This upright wall crosses the tray of a small stand-on electric vehicle, between two batteries. Datum: middle of its lower edge; x right, z up, in mm.

- Steel pads on the side frames are drawn up against its ends, 384 apart.
- Four 5 mm wood screws rise through the floor at x ±110 and ±178.
- A standing board rests at z 85, with 4 mm pointed pins at x ±52. Load: 500 N at mid-span; supports 370 apart.
- Connector housings, 36.6 × 16 with corners rounded to 1.5, pass through at (0, 65) and (0, 12). The upper is screwed from above, 2 nearside of the wall's mid-plane. A mating plug slides into the lower from the near side.
- A block behind is screwed on at (±40, 49); a terminal block in front at (98, 71).
- Cables pass through, and need this room (x, z, width × height): −167, 49, 17 × 13; −143, 49, 17 × 13; −148, 13, 32 × 12; 65, 49, 24 × 20; 110, 59, 22 × 22; 113, 32, 12 × 12; 130, 40, 14 × 14; 166, 40, 22 × 14.
- One needed.

The wall must carry a rider, hold screws and insulate live connectors, so it is 16 mm HDPE, routed flat and then drilled in a jig.

The two plug windows, one above the other at mid-span, govern strength. The upper housing's screw runs 12 mm down into the 36.6 mm band between them, in a 2.5 mm pilot. If only that band bent, less the pilot's width all the way down, 500 × 370 / 4 = 46 N m over 13.5 × 36.6² / 6 = 3,010 mm³ would be 15 MPa, about 60% of HDPE's yield stress of some 25 MPa. Creep is to be tested.

All openings are round-ended slots or circles, which a router cuts directly. The lower window is 48 × 16.4, close enough to guide its housing, and the upper is 62 wide. A 2.5 mm chamfer on the near side leads the plug in.

Floor screws get 3.5 mm pilots, 24 deep. The board's pins drop into 5.3 mm holes with 8 mm countersinks, so the board finds its place by feel. The top left corner is stepped down to z 63, with a 5.5 mm radius left by the cutter.

CAD program (CadQuery, mm):

```python
"""Near rib."""

from math import cos, radians, sin, tan
import cadquery as cq

MODULE_X = 237.5
T = 3
GAP = 73
OUTSIDE = GAP / 2 + T
PAD_T = 6
WALL_H = 85
RIB_T = 16
RIB_L = 2 * (MODULE_X - OUTSIDE - PAD_T)
RIB_Y = RIB_T
RIB_STEP = (-134, 63)
BLOCK_SCREW_X = 40
BLOCK_SCREW_Z = 49
RIB_SCREW_X = (-178, -110, 110, 178)
BOARD_PIN_X = 52
PIN_HOLE = (5.3, 18, 8)
BATTERY = (181, 167, 77)
BATTERY_Y = 67
BATTERY_Z = BATTERY[2] / 2
PLUG, PLUG_LAP, PLUG_HOLES, PLUG_RISE = (36.6, 48, 16), 15, (8, 27), 26.5  # SB50 housing; it stands off the battery's middle
HIGH_Z, LOW_Z, WINDOW = BATTERY_Z + PLUG_RISE, BATTERY_Z - PLUG_RISE, (62, 16.4)
LOW_WINDOW, PLUG_HOLE = (48, 16.4), 3.7  # the low socket has one screw, so its window guides it
WINDOW_LEAD_IN = 2.5
PLUG_ROOM = 12
SOCKET_BACK = 2 * PLUG[1] - PLUG_LAP + PLUG_ROOM - BATTERY_Y
NEGATIVE_AT = (98, 71)
X = (1, 0, 0)
Y = (0, 1, 0)
Z = (0, 0, 1)
NZ = (0, 0, -1)
SIDES = (-1, 1)


def polar(r, angle, centre=(0, 0)):
    return centre[0] + r * cos(radians(angle)), centre[1] + r * sin(radians(angle))


def drilled(at, along, d, depth, blind=False, sink=0):
    """The room a drill takes, from its mouth at a point along a direction."""
    r = d / 2
    mouth = [(sink / 2, 0), (r, sink / 2 - r)] if sink else [(r, 0)]
    profile = [(0, 0), *mouth, (r, depth), (0, depth + blind * r / tan(radians(59)))]
    bit = cq.Workplane("XZ").polyline(profile).close().revolve(360, (0, 0, 0), (0, 1, 0))
    return cq.Workplane(obj=bit.val().moved(cq.Plane(at, normal=along).location))


def under(points, d, depth):
    """Pilot holes up into a wall's lower edge."""
    return [drilled((*p, 0), Z, d, depth, True) for p in points]


RIB_WAYS = [(-167, 49, 17, 13), (-143, 49, 17, 13)]  # cable ways through the ribs: x, height, length, width
NEAR_RIB_WAYS = RIB_WAYS + [(-148, LOW_Z + 1, 32, 12), (65, 49, 24, 20), (110, 59, 22, 22), (113, 32, 12, 12), (130, 40, 14, 14), (166, 40, 22, 14)]
SOCKET_WINDOWS = [(0, HIGH_Z, *WINDOW), (0, LOW_Z, *LOW_WINDOW)]
SOCKET_SCREW_Y = [y - SOCKET_BACK for y in PLUG_HOLES]
ROOF = WALL_H - HIGH_Z - WINDOW[1] / 2


def roof_screw(y):
    return [drilled((0, y, WALL_H), NZ, PLUG_HOLE, ROOF + 1, sink=7), drilled((0, y, HIGH_Z), NZ, 2.5, 20.5, True)]


RIB_POCKET = drilled((168, -13, 76), (*polar(1, 18), 0), 9.5, 30)  # a slanted pocket in the near rib's right end
RIB_HOLES = under([(x, 0) for x in RIB_SCREW_X], 3.5, 24) + [drilled((s * BOARD_PIN_X, 0, WALL_H), NZ, *PIN_HOLE[:2], True, sink=PIN_HOLE[2]) for s in SIDES]
NEAR_RIB_HOLES = RIB_HOLES + roof_screw(SOCKET_SCREW_Y[0] + RIB_Y) + [drilled((NEGATIVE_AT[0], -RIB_T / 2, NEGATIVE_AT[1]), Y, 3, RIB_T), RIB_POCKET] + [
    drilled((s * BLOCK_SCREW_X, -RIB_T / 2, BLOCK_SCREW_Z), Y, 4.2, RIB_T, sink=8) for s in SIDES]
STEP_R = 5.5


def stepped(corners, notch, thickness):
    """A wall whose inside corner at notch keeps the router's radius."""
    return (
        cq.Workplane("XZ")
        .polyline(corners)
        .close()
        .extrude(thickness / 2, both=True)
        .edges(cq.selectors.NearestToPointSelector((notch[0], 0, notch[1])))
        .fillet(STEP_R)
    )


corners = [(-RIB_L / 2, 0), (RIB_L / 2, 0), (RIB_L / 2, WALL_H), (RIB_STEP[0], WALL_H), RIB_STEP, (-RIB_L / 2, RIB_STEP[1])]
rib = stepped(corners, RIB_STEP, RIB_T)

for u, z, length, width in SOCKET_WINDOWS + NEAR_RIB_WAYS:
    way = cq.Workplane("XZ").center(u, z)
    way = way.slot2D(length, width) if length > width else way.circle(width / 2)
    rib = rib.cut(way.extrude(RIB_T, both=True))

for hole in NEAR_RIB_HOLES:
    rib = rib.cut(hole)

_, z, length, width = SOCKET_WINDOWS[1]
mouth = (
    cq.Workplane(cq.Plane((0, -RIB_T / 2, z), X, Y))
    .slot2D(length + 2 * WINDOW_LEAD_IN, width + 2 * WINDOW_LEAD_IN)
    .extrude(WINDOW_LEAD_IN, taper=45)
)

result = rib.cut(mouth)
```
